If a hoist's tape runs away, a steel latch swings out from the spool and catches it. The latch turns on a stud that is part of the spool. Something must keep it from sliding off.
- Stud: 13.92 mm diameter, 5.3 high, with a 6 mm hole through it and on through the 6 mm flange behind.
- Latch: 14 mm hole, up to 5.14 thick. It must stay free to swing.
- Lifting tape winds against the flange's far side, so nothing may stand out there.
- A fixed plate faces the stud, 5.7 mm from its end.
- The stud takes the fall's load, not this piece.
- It must never come out in service, even if it works loose.
- 800 a year, inside a dry housing.

A headed pin pressed into the stud does it with one piece and no thread to shake loose. It is turned from tempered 42CrMo4 bar.

The shank is 6.025 mm in the 6 mm hole, a medium drive fit (H7/s6) that needs a press. At 10.3 mm it is 1 mm shorter than stud and flange together, so it can't touch the tape.

The head seats on the stud's end and not on the latch, so even the thickest latch keeps 0.16 mm of play. At 17 mm diameter it overlaps the latch's hole by 1.5 mm all round.

The head is 4.7 mm thick for safety: it leaves just 1 mm to the fixed plate. If the press fit ever let go, the pin would meet the plate with 9.3 mm of its shank still in the hole.

The part in FreeCAD (millimetres):

```python
"""Latch pin. Pressed into the spool's stud, it only keeps the latch on; its head runs 1 mm from the side plate, so it can't work out."""

import FreeCAD as App
import Part
from FreeCAD import Vector


FLANGE_T = 6
LATCH_STUD_L = 5.3
LATCH_SEAT = 6
LATCH_HEAD = (17, 4.7)

shank = LATCH_STUD_L + FLANGE_T - 1
start = LATCH_STUD_L - shank
top = LATCH_STUD_L + LATCH_HEAD[1]
shank_r = (LATCH_SEAT + 0.025) / 2
head_r = LATCH_HEAD[0] / 2
edge = 0.3

# Half the section, with the outer corners chamfered by edge
points = [
    (0, start),
    (shank_r - edge, start),
    (shank_r, start + edge),
    (shank_r, LATCH_STUD_L),
    (head_r - edge, LATCH_STUD_L),
    (head_r, LATCH_STUD_L + edge),
    (head_r, top - edge),
    (head_r - edge, top),
    (0, top),
    (0, start),
]
section = Part.Face(Part.makePolygon([Vector(r, 0, z) for r, z in points]))
pin = section.revolve(Vector(0, 0, 0), Vector(0, 0, 1), 360)

result = pin
Part.show(result)
```
